An artificial thumb closes by a lead screw that pushes with 240 N, and this block carries that screw and its motor. Measure from the face toward the slider. The screw turns in a 3 x 8 x 3 mm ball bearing and a 3 x 8 x 3.5 mm thrust bearing; the thrust bearing sits on the slider's side and may stand 0.5 mm proud. The motor's axis is parallel, 10.35 mm away; its body is 10 mm round, also on the slider's side, with a threaded nose M5.5 x 0.5. Gears start 7.4 mm below the datum face. They run in a cavity of the plastic thumb, of 7.2 mm radius round the screw and 4.7 mm round the motor, and only the plastic outside that cavity can take the push. The thumb has room for 20 x 24 mm. One hand holds one, so 300 a year.

Bearing seats and gear centres need to be true to a few hundredths under load, so I mill this from 7075 in two set-ups.

The height is 7 mm. Each bearing gets an 8 mm seat 3 mm deep, from opposite faces, with a 1 mm web between them and a 6 mm hole for the screw. Under the thrust bearing the web sees 240 / (π x 8 x 1) = 10 MPa in shear. The motor sits 4.5 mm deep in a 10.2 mm bore, and the remaining 2.5 mm holds its threaded nose.

The push has to reach the plastic outside the gear cavity. Round the screw the block therefore widens to 17 mm, with rounded corners that reach past the 7.2 mm radius. Round the motor it narrows to a 6.2 mm radius, which still overlaps the 4.7 mm cavity and leaves 1.1 mm of wall. It has no screws of its own: the thumb's two shells close round it and its shape keeps it from turning.

CAD program (FreeCAD, mm):

```python
"""Thumb block."""

import math
import FreeCAD as App
import Part
from FreeCAD import Vector

BREAK = 0.3  # lead-in chamfers
MODULE = 0.3
FINGER_GEARS = (15, 54)
CENTRES = MODULE * sum(FINGER_GEARS) / 2
BEARING_D = 8
RADIAL_H = 3
BLOCK_H, BLOCK_WEB_HOLE, MOTOR_SEAT = 7, 6, 4.5
THUMB_BLOCK = [(0, CENTRES, 6.2), (-6.5, 4, 2), (-6, -3.4, 2), (6, -3.4, 2), (6.5, 4, 2)]
MOTOR_D = 10
MOTOR_NOSE = 5.5


def closed(turns):
    """A face from turns (entry, middle, exit), joined by straight lines."""
    edges = []
    for (a, middle, b), following in zip(turns, turns[1:] + turns[:1]):
        edges.append(Part.Arc(a, middle, b).toShape())
        edges.append(Part.LineSegment(b, following[0]).toShape())
    return Part.Face(Part.Wire(edges))


def belt(circles):
    """What a belt encloses that runs anticlockwise round the circles."""
    leaving = [math.atan2(b[1] - a[1], b[0] - a[0]) - math.acos((a[2] - b[2]) / math.dist(a[:2], b[:2]))
               for a, b in zip(circles, circles[1:] + circles[:1])]
    turns = []
    for k, (x, y, r) in enumerate(circles):
        wrap = (leaving[k] - leaving[k - 1]) % math.tau
        turns.append([Vector(x + r * math.cos(t), y + r * math.sin(t), 0)
                      for t in (leaving[k - 1] + wrap * f for f in (0, 0.5, 1))])
    return closed(turns)


def bore(centre, d, z0, z1):
    return Part.makeCylinder(d / 2, z1 - z0, Vector(*centre, z0))


def lead_in(d, z0, z1):
    """Chamfers the mouths of a bore along the z axis."""
    return [Part.makeCone(d / 2 + BREAK, (d - BREAK) / 2, 1.5 * BREAK, Vector(0, 0, z), Vector(0, 0, inward))
            for z, inward in ((z0, 1), (z1, -1))]


plan = belt(THUMB_BLOCK)

part = plan.translated(Vector(0, 0, -BLOCK_H)).extrude(Vector(0, 0, BLOCK_H))
for tool in [
    bore((0, 0), BLOCK_WEB_HOLE, -BLOCK_H, 0),
    bore((0, 0), BEARING_D, -RADIAL_H, 0),
    bore((0, 0), BEARING_D, -BLOCK_H, RADIAL_H - BLOCK_H),
    *lead_in(BEARING_D, -BLOCK_H, 0),
    bore((0, CENTRES), MOTOR_D + 0.2, -MOTOR_SEAT, 0),
    bore((0, CENTRES), MOTOR_NOSE, -BLOCK_H, 0),
]:
    part = part.cut(tool)

result = part.removeSplitter()
Part.show(result)
```
